At the tail of a servomotor's shaft, turning at up to 6000 r/min, a hub has to carry an encoder's glass disc (30 x 12 x 1 mm) and a ring magnet (12 x 8 x 3 mm), and to clamp the rear bearing's inner ring, 12 to 17.1 mm across. Taking that ring's rear face as zero, the shaft's 8 g5 tail ends at 7.3 mm and is tapped M3; the disc's front face belongs at 8.9 mm and the magnet's at 10.8 mm, and a fixed LED mount comes within 8.5 mm of the axis. The disc will be pushed true to 0.003 mm under a microscope before its glue cures. We make 30,000 motors a year.

One M3 screw pulls the hub against the bearing ring, and the 8 H6 bore centres it on the tail. The bore is 7.8 mm deep, 0.5 mm more than the tail is long, so the clamping force lands on the ring and not on the shaft's end.

The outside is 16 mm. That bears well on the ring and stays 0.5 mm inside the LED mount. Its shoulder at 8.9 mm gives the disc a flat glue face, true within 0.03 mm. The disc's seat is 11.8 mm, which leaves 0.1 mm all round for centring; a close fit would stop the disc from being pushed true. A second step, 7.8 mm across, takes the magnet.

Aluminium does not draw the magnet's field inwards as steel would. The part is bored and parted from bar, then held in a collet while both seats are turned.

The model, in CadQuery:

```python
"""Code hub."""

import cadquery as cq

LEAD_IN = 0.3
M3_CLEAR = 3.4
REAR_BEARING = (12, 28, 8, 17.1)
REAR_BEARING_Z = 104.7  # the bearing's front face; every *_Z is measured back from the motor's mounting face
REAR_SHOULDER_Z = REAR_BEARING_Z + REAR_BEARING[2]
TAIL_D = 8
TAIL_END_Z = 120
CODE_HUB_D = 16
CODE_HUB_BORE_Z = TAIL_END_Z + 0.5
CODE_DISC = (12, 30, 1)
CODE_DISC_Z = 121.6  # the disc's front face; its rear face stays 0.6 clear of the encoder's fixed sensor
CODE_DISC_ROOM = 0.1  # round its seat: the disc is pushed true to 0.003 under a microscope, on the turning shaft, before its glue is cured
TURN_MAGNET = (8, 12, 3)
TURN_MAGNET_Z = 123.5
CODE_HUB_END_Z = TURN_MAGNET_Z + TURN_MAGNET[2]


def turned(points):
    """Half a section, as (radius, z), revolved about z."""
    return cq.Workplane("XZ").polyline(points).close().revolve(360, (0, 0), (0, 1))


def code_hub_section():
    """Outside from the nose back, then inside forward; z = 0 bears on the rear bearing's inner ring."""
    disc, magnet, end, floor = (z - REAR_SHOULDER_Z for z in (CODE_DISC_Z, TURN_MAGNET_Z, CODE_HUB_END_Z, CODE_HUB_BORE_Z))
    disc_seat, magnet_seat = CODE_DISC[0] / 2 - CODE_DISC_ROOM, TURN_MAGNET[0] / 2 - 0.1
    outside = [(CODE_HUB_D / 2, 0), (CODE_HUB_D / 2, disc), (disc_seat, disc), (disc_seat, magnet - LEAD_IN), (disc_seat - LEAD_IN, magnet),
               (magnet_seat, magnet), (magnet_seat, end - LEAD_IN), (magnet_seat - LEAD_IN, end)]
    inside = [(M3_CLEAR / 2, end), (M3_CLEAR / 2, floor), (TAIL_D / 2, floor), (TAIL_D / 2, LEAD_IN), (TAIL_D / 2 + LEAD_IN, 0)]
    return outside, inside


outside, inside = code_hub_section()
result = turned(outside + inside)
```
